- Holds a ceiling panel near its edge, at the end of a robot arm, and keeps the panel from sliding toward the arm.
- The arm offers a spigot 17.7 mm across and 25 long. A blind M4 thread enters its underside 13 mm from the paddle's mouth.
- Panels are up to 12 mm thick.
- A rubber patch, 14 mm wide and 3 thick, is glued to the upper face. It runs flat for 20 mm up to 126 mm from the mouth, then bends 80° over the end at 15 mm inner radius. Its flat outer face lies 16.5 mm above the arm's axis.
- Load: 10 N down on the patch, 126 mm from the mouth.
- Indoor use; two a year; changed with one hand key.

The panel rests on the patch and its edge meets a tab nearer the arm. The tab stands 15 mm above the round body, which is 14 mm above the rubber, so it catches the full 12 mm edge. It is 14 by 11 mm and grows straight out of the body.

The body is a 31 mm round, sintered in PA12 because tab, hook and hollow come in one print. It is hollow to z 74 with a 3.5 mm wall. Beyond z 76 the underside is scooped away, which lightens the far end. The thinnest place, near z 113, is still 8.5 mm deep; 10 N acts only 13 mm beyond it, which gives about 0.5 MPa.

The upper face is cut flat 13.5 mm above the axis, about 15 mm wide, so the patch has a full seat and stands 1 mm proud of the round. The end rounds over at 15 mm radius. One M4 cross screw, its head sunk in the underside, holds the paddle and fixes which way up it goes.

CAD program (CadQuery, mm):

```python
"""Scoop paddle, drawn on end: z runs along the arm's axis from the paddle's mouth, and +y is up in use."""

from math import cos, radians, sin
import cadquery as cq

TOOL_LENGTH = 144
CLEAR = {2: 2.4, 2.5: 2.9, 3: 3.4, 4: 4.5}  # clearance holes
TOOL_D = 18
TOOL_DEPTH = 25
TOOL_SCREW_AT = 13
TOOL_SEAT = 12.3
PADDLE_WALL = 3.5
SCOOP_D, SCOOP_FROM, SCOOP_BACK, HOOK_R, HOOK_SWEEP = 31, 76, 5, 15, 103
TAB_AT, TAB_SIZE = 38, (14, 15, 11)
PATCH_T = 3
PATCH_SEAT = 13.5
PATCH_AT = TOOL_LENGTH - HOOK_R - PATCH_T


def turned(points):
    return cq.Workplane("XZ").polyline(points).close().revolve(360, (0, 0, 0), (0, 1, 0))


def tool_socket(wide, hollow):
    """The spigot stops on a rib; beyond it the paddle is hollow."""
    r, rib = wide / 2 - PADDLE_WALL, TOOL_D / 2 - 3
    socket = turned([(0, 0), (TOOL_D / 2 + 0.8, 0), (TOOL_D / 2, 0.8), (TOOL_D / 2, TOOL_DEPTH), (rib, TOOL_DEPTH), (rib, TOOL_DEPTH + 2), (r, TOOL_DEPTH + 2 + r - rib),
                     (r, hollow - r + 2), (2, hollow), (0, hollow)])
    screw = cq.Workplane("XZ", origin=(0, 0, TOOL_SCREW_AT)).circle(CLEAR[4] / 2).extrude(TOOL_D)
    head = cq.Workplane("XZ", origin=(0, -TOOL_SEAT, TOOL_SCREW_AT)).circle(8.2 / 2).extrude(TOOL_D)
    return socket.union(screw).union(head)


HOOK_CENTRE = (PATCH_SEAT - HOOK_R, PATCH_AT)


def on_nose(centre, radius, angle):
    return centre[0] + radius * cos(radians(angle)), centre[1] + radius * sin(radians(angle))


r, tip, hook = SCOOP_D / 2, TOOL_LENGTH, [on_nose(HOOK_CENTRE, HOOK_R, a) for a in (HOOK_SWEEP, HOOK_SWEEP / 2, 0)]
paddle = turned([(0, 0), (r + 1, 0), (r + 1, 2.5), (r, 3.5), (r, tip), (0, tip)])

# the underside is scooped out, and the back rounds over into a hook
scoop = (
    cq.Workplane("YZ", origin=(-SCOOP_D, 0, 0))
    .moveTo(-r - 1, SCOOP_FROM)
    .threePointArc((SCOOP_BACK, tip - 30), hook[0])
    .threePointArc(hook[1], hook[2])
    .lineTo(PATCH_SEAT, tip - 48)
    .lineTo(r + 1, tip - 48)
    .lineTo(r + 1, tip + 1)
    .lineTo(-r - 1, tip + 1)
    .close()
    .extrude(2 * SCOOP_D)
    .edges("|X")
    .edges(cq.selectors.NearestToPointSelector((0, *hook[0])))
    .fillet(1)
)
paddle = paddle.cut(scoop)

# the tab stops the panel's edge
tab = (
    cq.Workplane("ZX", origin=(0, r - 3, TAB_AT))
    .rect(TAB_SIZE[2], TAB_SIZE[0])
    .extrude(TAB_SIZE[1] + 3)
    .edges("|Y")
    .fillet(1.5)
)
paddle = paddle.union(tab).cut(tool_socket(SCOOP_D, SCOOP_FROM - 2))

result = paddle
```
